The lower run of each flipper's rubber track needs backing between its end wheels, or it would bow inward when the robot stands on a step edge. Design the roller for this; eight go into each robot, 800 a year.

It turns on two sealed ball bearings, 25 x 37 x 7, on a fixed pin. There is 38.6 mm between the flipper plate and the pin's head. The belt is 36 mm wide, its near edge runs 2.3 mm from the plate, and its inner face passes 36 mm from the pin's axis. Along the belt's middle stand drive lugs, 18 wide and 5.5 high, and a guide rib, 6 wide and 6 high. Worst load is 1.1 kN radially. Mud, stones and frost get everywhere, and nobody will grease it.

Lugs and rib fill the middle of the belt, so only its smooth edges can bear. I make two rims of 72 mm diameter, each 8.5 mm wide. Between them runs a groove 19 wide and 7 deep: half a millimetre beside the lugs, and 1 mm under the rib. Its walls also keep the belt in line.

Acetal runs on wet rubber without rusting or needing grease, and is light. It is turned from rod; 800 a year don't call for a mould.

The roller is 38 mm long, which leaves 0.3 mm at each end. A 48 mm boss, 2 mm long, faces the plate and sets the rims in line with the belt. Each end has a 36.92 mm seat, a press fit of 0.08 because plastic gives. The bearings sit 2 mm deep, out of the way of stones. Between them the bore narrows to 33 mm, which gives both outer rings a shoulder.

The model, in OpenSCAD:

```openscad
// Track roller. Its two rims run on the belt's smooth edges, and guide the lugs between them.

$fn = 180;

LEAD_IN = 0.5;
B6805_OUTSIDE = 37;
B6805_WIDTH = 7;
TRACK_W = 36;
CORD = 2;
RIB = 8;
LUG_SPAN = 18;
ROLLER_D = 72;
ROLLER_BOSS = 2;
ROLLER_BOSS_D = 48;
ROLLER_GRIP = 0.08;
ROLLER_SINK = 2;

LUG_WAY = RIB - CORD + 1;

middle = ROLLER_BOSS + TRACK_W / 2;
half = (LUG_SPAN + 1) / 2;

// A sealed bearing is pressed into each end, sunk out of the way of stones.
module roller() {
    seat = (B6805_OUTSIDE - ROLLER_GRIP) / 2;
    shoulder = (B6805_OUTSIDE - 4) / 2;
    deep = ROLLER_SINK + B6805_WIDTH;
    length = ROLLER_BOSS + TRACK_W;
    boss = ROLLER_BOSS_D / 2;
    rim = ROLLER_D / 2;
    groove = rim - LUG_WAY;

    rotate_extrude()
        polygon([
            // boss
            [seat + LEAD_IN, 0],
            [boss, 0],
            [boss, ROLLER_BOSS],
            // lower rim
            [rim - LEAD_IN, ROLLER_BOSS],
            [rim, ROLLER_BOSS + LEAD_IN],
            [rim, middle - half - LEAD_IN],
            [rim - LEAD_IN, middle - half],
            // way for the lugs
            [groove, middle - half],
            [groove, middle + half],
            // upper rim
            [rim - LEAD_IN, middle + half],
            [rim, middle + half + LEAD_IN],
            [rim, length - LEAD_IN],
            [rim - LEAD_IN, length],
            // upper bearing seat
            [seat + LEAD_IN, length],
            [seat, length - LEAD_IN],
            [seat, length - deep],
            // shoulder between the bearings
            [shoulder, length - deep],
            [shoulder, deep],
            // lower bearing seat
            [seat, deep],
            [seat, LEAD_IN]
        ]);
}

roller();
```
